- Job: the front plain bearing of a forging manipulator's spindle.
- Journal: 559.6 diameter, hardly cooler than its hot surroundings. It turns at 16 rpm and slides 25 mm each way.
- Seat: bore 619.5, 110 long, in a steel wall. At its inner end a shoulder of 606 bore stops the bush.
- A retaining ring with a 619.7 bore is centred on whatever stands 20 mm out of the seat; a lip seal follows it.
- A 12 mm pin enters radially through the wall, 80 from the inner end and 10 degrees above the horizontal, on the right as seen from outside the housing. Its tip lies at radius 297.
- Load: about 46 kN from spindle, head and bar, plus hammer shock.
- Oil arrives by a hose with an M10 stud at the inner end, at the top. Oil that reaches the lip seal must get back into the housing.
- Yearly need: 6.

At 46 kN on 560 x 116, which is the length less the oil groove and the chamfers, the mean pressure is only 0.7 MPa, at 0.46 m/s, so phosphor bronze with circulating oil suits, and leaves room for shock. I saw it from spun tube and grind both fits.

The length of 130 is the 110 mm seat plus the 20 mm that centres the retaining ring. The outside is 619.6, a 0.1 press fit. The bore is 560.1, and the press fit closes it by about 0.09, which leaves 0.4 mm of play for a hot journal; one 60 K hotter than the bush would use that up. A 12 mm radial hole, stopped 14 mm short of the bore, takes the pin, in case heat loosens the press fit.

Oil goes in at the top of the inner end, along a 6 mm way and through a 3 mm cross hole into a groove 12 wide at mid length. The seat closes the outer end of the cross hole. An 11 mm hole runs the full length at the bottom and drains the space before the lip seal. It lies at radius 293, inside the 606 shoulder, so the shoulder can't block it.

CAD program (CadQuery, mm):

```python
"""Front bush; z runs outward from its inner end, and y is up. Oil enters at the top; what reaches the seal runs back through the hole at the bottom."""

import math
import cadquery as cq

BIG_TIGHT = 0.1
EDGE = 1
HONED = 0.1
THICK_WALL = 60
BOSS_T = 60
BOSS_PLUGS = (-42, -16, 10, 170, 196, 222)
BUSH_PIN = 12
BUSH_PIN_R = 297
BUSH_PIN_AT = BOSS_PLUGS[2]
DRUM_D = 560
BUSH_D = 619.5
BUSH_PILOT = 20
BUSH_LIP = 10
OIL_WAY = 6
JET = 3
BUSH_OIL_R = 293
OIL_GROOVE_W = 12
OIL_GROOVE_H = 2
OIL_D = 11


def radial(angle, radius, z):
    """A tangent plane on a round piece."""
    a = math.radians(angle)
    return cq.Plane(
        origin=(radius * math.cos(a), radius * math.sin(a), z),
        xDir=(0, 0, 1),
        normal=(math.cos(a), math.sin(a), 0),
    )


def drilled(plane, point, d, depth):
    """Cutter for a plain or tapped hole, reaching depth to both sides of the plane; a thread is drawn at its major diameter."""
    return cq.Workplane(plane).moveTo(*point).circle(d / 2).extrude(depth, both=True)


FRONT_BUSH_L = THICK_WALL - BUSH_LIP + BOSS_T + BUSH_PILOT

bush = (
    cq.Workplane("XY")
    .circle((BUSH_D + BIG_TIGHT) / 2)
    .circle((DRUM_D + HONED) / 2)
    .extrude(FRONT_BUSH_L)
    .faces("|Z")
    .edges()
    .chamfer(EDGE)
)

oil_groove = (
    cq.Workplane("XY", origin=(0, 0, (FRONT_BUSH_L - OIL_GROOVE_W) / 2))
    .circle(DRUM_D / 2 + OIL_GROOVE_H)
    .circle(DRUM_D / 2)
    .extrude(OIL_GROOVE_W)
)

result = (
    bush.cut(oil_groove)
    .cut(drilled("XY", (0, BUSH_OIL_R), 10, 20))
    .cut(drilled("XY", (0, BUSH_OIL_R), OIL_WAY, FRONT_BUSH_L / 2 + 6))
    .cut(drilled(radial(90, BUSH_D / 2, FRONT_BUSH_L / 2), (0, 0), JET, (BUSH_D - DRUM_D) / 2))
    .cut(drilled("XY", (0, -BUSH_OIL_R), OIL_D, FRONT_BUSH_L))
    .cut(
        drilled(
            radial(BUSH_PIN_AT, BUSH_D / 2, THICK_WALL - BUSH_LIP + BOSS_T / 2),
            (0, 0),
            BUSH_PIN,
            BUSH_D / 2 - BUSH_PIN_R + 3,
        )
    )
)
```
